At the inner end of each rubber hand grip we need a stop ring. The grip is 33 mm outside and squeezed onto a powder-coated steel tube of 25 mm, so it mostly holds itself; your ring takes only the light push from a hand that keeps creeping it along, and gives the grip a tidy edge.

It goes onto the tube from the open end before the grip does, and must be fixable at any point along it. Hands rub against it all day, with sweat. No sharp edges, and nothing standing out to catch a finger. Three per machine, so 900 a year.

Sweat and constant handling point to aluminium: 6061-T6, turned from tube and anodised, with no paint to wear off at the edge.

The bore is 25.3 mm, so the ring slides over the coated 25 mm tube. The outside is 38 mm, which stands 2.5 mm above the grip all round and covers its cut end. A width of 12 mm gives room for one M5 set screw in the middle of the rim, and that fixes the ring anywhere on the tube.

The wall is 6.35 mm. An M5 × 6 set screw tightened on the tube therefore ends just below the surface, where no finger can catch it. Both outer edges have 1 mm chamfers. One screw is enough for a light push along the tube.

The model, in CadQuery:

```python
"""Collar."""

import cadquery as cq

ARM_TUBE = (25, 3)
COLLAR = (38, 12)
COLLAR_BORE = ARM_TUBE[0] + 0.3

result = (
    cq.Workplane("XY")
    .circle(COLLAR[0] / 2)
    .extrude(COLLAR[1])
    .edges("%CIRCLE")
    .chamfer(1)
    .faces(">Z")
    .workplane()
    .hole(COLLAR_BORE)
)

screw_hole = (
    cq.Workplane("YZ", origin=(0, 0, COLLAR[1] / 2))
    .circle(5 / 2)
    .extrude(COLLAR[0] / 2)
)

result = result.cut(screw_hole)
```
